We need the side wall of a rack instrument's case, 4,000 a year. It joins the front and rear plates, 214 mm apart, and carries everything between them.

Heights are from mid-case, depths inward from the wall's outer face:
- Both plates: M3 screws at ±49.5, 6 deep.
- Top and bottom covers: 0.91 sheet, outer faces at ±53.8, edges 2.7 deep. They slide out rearward.
- Circuit board: 1.6 thick, underside at -46, edge 2.25 deep. It slides in from the rear.
- Transformer bracket: underside at -13.9, two M3 screws 13 deep, 62 apart about mid-length.

The rack opening allows ±57 in height and 2 outside the outer face. One wall takes half of a 100 N hand load on the rear, 11.8 N·m at the front with its share of the weight. About 5 W must escape; no opening may pass a 12.5 mm probe. Indoor use; the wall must be earthed through its screws.

Every neighbour runs along the wall or meets its ends, so one constant section can serve them all. I extrude it in 6063-T6, saw it to 214 mm and anodise it black with the threads masked, so the screws earth it.

- The web is 2 mm. Counting only the slotted web, 11.8 N·m gives about 3 MPa.
- Grooves of 1.4 mm take the 0.91 covers; a 1.9 mm guide takes the 1.6 board. Both slide freely.
- The screw ports have a 2.5 mm bore, open inward through a 1.3 mm slit, so the die needs no closed hollow. They are tapped M3, 12 mm deep, at both ends.
- A 4 mm ledge, reaching 16.5 mm in, gives the bracket screws eight pitches of thread.
- Fourteen milled slots, 20 x 4 mm in two rows, let the heat out and stop the probe. The outer ribs leave these rows plain.

The part in CadQuery (millimetres):

```python
"""Side wall."""

import cadquery as cq

WASHER_T = 0.5
CASE_L = 214
CASE_H = 111
WEB_T = 2
LIP_T, LIP_OUT, LIP_IN, GROOVE_W = 1.4, 0.8, 5, 1.4
PORT_IN, PORT_Z, PORT_D, PORT_SLIT, PORT_BOSS, PORT_THREAD = 6, 49.5, 2.5, 1.3, 6.4, 12
RIB_PITCH, RIB_R, RIB_H = 3, 1.05, 0.7
RIB_BANDS = [(-49, 5), (-15, 11), (34, 6)]  # lowest rib, count
VENT_L, VENT_W, VENT_R, VENT_PITCH, VENTS, VENT_ROWS = 20, 4, 1.2, 30.5, 7, (-27, 24.5)
LEDGE_W, LEDGE_T, LEDGE_SCREW_IN = 16.5, 4, 13  # carries the transformer bracket
BOARD_Z, BOARD_PLAY, GUIDE_W, GUIDE_T = -46, 0.3, 5, 1.5  # board groove
BOARD_T = 1.6
STANDOFF_L = 30
LEDGE_Z = BOARD_Z + BOARD_T + STANDOFF_L + WASHER_T
BRACKET_PITCH = 62


def patch(x0, x1, y0, y1):
    """A rectangle between limits, run along the whole wall."""
    return (
        cq.Workplane("YZ")
        .center((x0 + x1) / 2, (y0 + y1) / 2)
        .rect(x1 - x0, y1 - y0)
        .extrude(CASE_L / 2, both=True)
    )


def side_profile():
    """x runs inward from the outer face."""
    top = CASE_H / 2
    shelf = top - LIP_T - GROOVE_W
    guide = BOARD_Z + BOARD_T + BOARD_PLAY

    # open screw port
    port = (
        cq.Workplane("YZ")
        .moveTo(0, PORT_Z - PORT_BOSS / 2)
        .lineTo(PORT_IN, PORT_Z - PORT_BOSS / 2)
        .threePointArc((PORT_IN + PORT_BOSS / 2, PORT_Z), (PORT_IN, shelf))
        .lineTo(0, shelf)
        .close()
        .moveTo(PORT_IN, PORT_Z)
        .circle(PORT_D / 2)
        .extrude(CASE_L / 2, both=True)
    )
    slit = (
        cq.Workplane("YZ", origin=(0, PORT_IN, PORT_Z))
        .polyline([(1, -PORT_SLIT / 2), (4, -2), (4, 2), (1, PORT_SLIT / 2)])
        .close()
        .extrude(CASE_L / 2, both=True)
    )

    body = (
        patch(0, WEB_T, 0, top)
        .union(patch(-LIP_OUT, LIP_IN, top - LIP_T, top))
        .union(port.cut(slit))
        .mirror("XY", union=True)
        .union(patch(0, GUIDE_W, BOARD_Z - 1, BOARD_Z))
        .union(patch(0, GUIDE_W, guide, guide + GUIDE_T))
        .union(patch(0, LEDGE_W, LEDGE_Z - LEDGE_T, LEDGE_Z))
    )
    body = (
        body.edges("|X")
        .filter(lambda e: LEDGE_Z - LEDGE_T - 0.1 < e.Center().z < LEDGE_Z + 0.1)
        .fillet(0.6)
    )
    body = body.edges("|X").filter(lambda e: abs(e.Center().z) > top - 0.1).fillet(0.4)

    ribs = (
        cq.Workplane("YZ")
        .pushPoints([(RIB_R - RIB_H, z + k * RIB_PITCH) for z, count in RIB_BANDS for k in range(count)])
        .circle(RIB_R)
        .extrude(CASE_L / 2, both=True)
    )
    return body.union(ribs)


wall = side_profile()

for z in VENT_ROWS:
    vents = (
        cq.Workplane("XZ", origin=(0, 0, z))
        .rarray(VENT_PITCH, 1, VENTS, 1)
        .rect(VENT_L, VENT_W)
        .extrude(-WEB_T)
        .edges("|Y")
        .fillet(VENT_R)
    )
    wall = wall.cut(vents)

for s in (-1, 1):
    threads = (
        cq.Workplane("YZ", origin=(s * CASE_L / 2, 0, 0))
        .pushPoints([(PORT_IN, -PORT_Z), (PORT_IN, PORT_Z)])
        .circle(3 / 2)
        .extrude(-s * PORT_THREAD)
    )
    wall = wall.cut(threads)

ledge_holes = (
    cq.Workplane("XY", origin=(0, LEDGE_SCREW_IN, LEDGE_Z))
    .rarray(BRACKET_PITCH, 1, 2, 1)
    .circle(3 / 2)
    .extrude(-LEDGE_T)
)
wall = wall.cut(ledge_holes)

result = wall
```
